Greasy parts lie on this loose shelf in a washer's tank while cleaner is played over them. Datum: middle of the tank's underside; x right, y rearward, z up.

- Work surface: 380 x 400 mm or more, above cleaner that reaches z 120.
- It stands on ledges at z 123: front and rear ones from y ±213 to the walls at y ±233, and a left one from x -349 to -329. Each ledge's inner edge turns up 8 mm.
- The left ledge must keep it from sliding right.
- The tank's left wall is at x -352, its corners have a 61 mm radius, and beads above the ledges narrow it to 458 mm.
- Keep clear beyond x 150, for a hand at the filter.
- Load: 20 kg of parts, spread.
- Drain 12 L/min. Parts under 10 mm go in a separate basket.
- Lifted out by hand; 20,000 a year.

The shelf is a shallow pan turned upside down, stamped from 1.21 mm DC01, perforated and powder-coated. Its skirt is the foot: 12 mm deep, it lifts the surface to z 135, 15 mm above the highest cleaner. The skirt drops over the ledges' 8 mm lips, and the left lip stops it after 5 mm of sliding.

It measures 436 x 455 mm. The width passes the beads with 1.6 mm a side. The corners have a 55 mm radius, because square ones would run into the tank's rounded corners.

Spread over a 455 mm span, 200 N give 200 x 0.455 / 8 = 11.4 N m. Across a row of nine holes the sheet has (436 - 72) x 1.21² / 6 = 89 mm³, so it sees 128 MPa, with the skirt's help ignored; DC01 yields at 140 MPa or more. Sag and a single heavy part are to be tested.

Its 63 holes of 8 mm (3,170 mm²) pass 12 L/min at 0.06 m/s.

The part in build123d (millimetres):

```python
"""Work shelf, drawn upside down about its own middle: the work surface is at z 0 and the skirt rises to z 12.

In the tank it is turned over about x, with its middle at x -118, y 0 and its surface at z 135.
"""

from math import radians, tan
from build123d import *

G18 = 1.21
DIE_R = 4
WORK_FOLD = 12
WORK = dict(length=436, width=455, corner=55, depth=WORK_FOLD, edge=4, t=G18)
WORK_HOLE, WORK_GRID = 8, (35, 35, 9, 7)


def section(points, t, radii=None):
    """Folded sheet of thickness t about a centre line."""
    with BuildSketch() as s:
        with BuildLine():
            FilletPolyline(*points, radius=radii or 1.5 * t)
        trace(line_width=t)
    return s.sketch


def drawn(length, width, corner, depth, edge, t, flange=0, lip=0, flare=0):
    """A drawn pan on z = 0 by its outside sizes, with an outward flange and a lip if given (turned back; onward if negative)."""
    h, inset = t / 2, edge + 1
    wall = [(-inset, h), (-h, h), (depth * tan(radians(flare)) - h, depth - h * bool(flange))]
    wall += [(flange - h, depth - h), (flange - h, depth - lip)] if lip else [(flange, depth - h)] if flange else []
    with BuildPart() as p:
        with BuildSketch(mode=Mode.PRIVATE) as plan:
            RectangleRounded(length, width, corner)
        with BuildSketch(Plane((length / 2, corner - width / 2, 0), (1, 0, 0), (0, -1, 0))):
            add(section(wall, t, [edge - h] + [DIE_R + h] * (len(wall) - 3)))
        sweep(path=plan.wire())
        with BuildSketch():
            RectangleRounded(length - 2 * inset, width - 2 * inset, corner - inset)
        extrude(amount=t)
    return p.part


def pierce(places, d, depth=8):
    with Locations(*places):
        Cylinder(d / 2, depth, mode=Mode.SUBTRACT)


def grid(pattern, x=0, y=0):
    return [Pos(x, y) * p for p in GridLocations(*pattern).local_locations]


sizes = WORK
holes = [(grid(WORK_GRID), WORK_HOLE)]

with BuildPart() as p:
    add(drawn(**sizes))
    for hole in holes:
        pierce(*hole)

result = p.part
```
